- Sets the preload of a dividing head's spindle bearings, and must then stay exactly where it was set.
- Distances run rearward from the tilt axis, along the spindle.
- Spindle: M30 × 1.5 thread, ending at 87 mm.
- Thrust bearing: 30 × 47 × 4 mm, with its rear face at 74 mm. The collar presses squarely on it and turns with the spindle.
- Body: a 51 mm recess surrounds bearing and collar and is open to the rear. Coolant and chips must be kept from the bearing.
- Tools reach the collar only from the rear.
- Room: when the head tilts, the base passes 93.5 mm from the tilt axis.
- Load: the preload, plus up to 1,000 N when a cut pulls the spindle forward.
- One a head, 600 a year.

Preload depends on hundredths of a millimetre, so the collar needs a fine thread and a lock that doesn't turn it. It is turned from C45 bar, 12 mm long.

A 1 mm slit is cut in from one side and stops 6 mm short of the axis. An M4 screw closes it, which jams the thread on both sides of the slit against the spindle's. The slit lies 7 mm from the front face. The 4 mm web behind it bends, and the thicker front part stays flat against the thrust bearing.

The outside is 50.5 mm. In the 51 mm recess this leaves a gap of 0.25 mm, so the collar also shields the bearing.

There is no room for a spanner round the rim. Two 4 mm holes in the rear face, 40 mm apart, take a pin spanner. They are 5 mm deep and lie in the solid part beside the slit.

The part in build123d (millimetres):

```python
"""Preload collar. z runs rearward from its front face, which lies 74 mm behind the tilt axis."""

from math import cos, radians, sin
from build123d import *

def polar(r, angle):
    return r * cos(radians(angle)), r * sin(radians(angle))


def ring_of(count, circle, z, start=0):
    return [(*polar(circle / 2, start + 360 * k / count), z) for k in range(count)]


THRUST_RECESS = 51
MAZE_GAP = 0.25
TAIL_D = 30
COLLAR_L = 12
COLLAR_PCD = 40
COLLAR_SLIT = 7
SLIT_W = 1
SLIT_ROOT = 6
COLLAR_D = THRUST_RECESS - 2 * MAZE_GAP  # a gap seal over the thrust bearing
FROM_X = (Align.MIN, Align.CENTER)


def turned(*corners, mode=Mode.ADD):
    """Revolves a half section about z. A corner is (diameter, z), or (diameter, z, chamfer)."""
    with BuildSketch(Plane.XZ) as section:
        Polygon(*[(d / 2, z) for d, z, *_ in corners], align=None)
        for d, z, size in (corner for corner in corners if len(corner) == 3):
            chamfer(section.vertices().sort_by_distance((d / 2, z))[0], size)
    return revolve(section.sketch, Axis.Z, mode=mode)


with BuildPart() as collar:
    turned((TAIL_D, 0), (COLLAR_D, 0, 0.5), (COLLAR_D, COLLAR_L, 0.5), (TAIL_D, COLLAR_L))
    with BuildSketch(Plane.XY.offset(COLLAR_SLIT)), Locations((SLIT_ROOT, 0)):  # a screw pinches this slit
        Rectangle(20, 50, align=FROM_X)
    extrude(amount=SLIT_W, mode=Mode.SUBTRACT)
    with Locations((COLLAR_PCD / 2, 0, COLLAR_L)):
        Hole(2.25, COLLAR_L - COLLAR_SLIT)
        Hole(2)
    with Locations(*ring_of(2, COLLAR_PCD, COLLAR_L, 90)):  # for a pin spanner
        Hole(2, 5)

result = collar.part
```
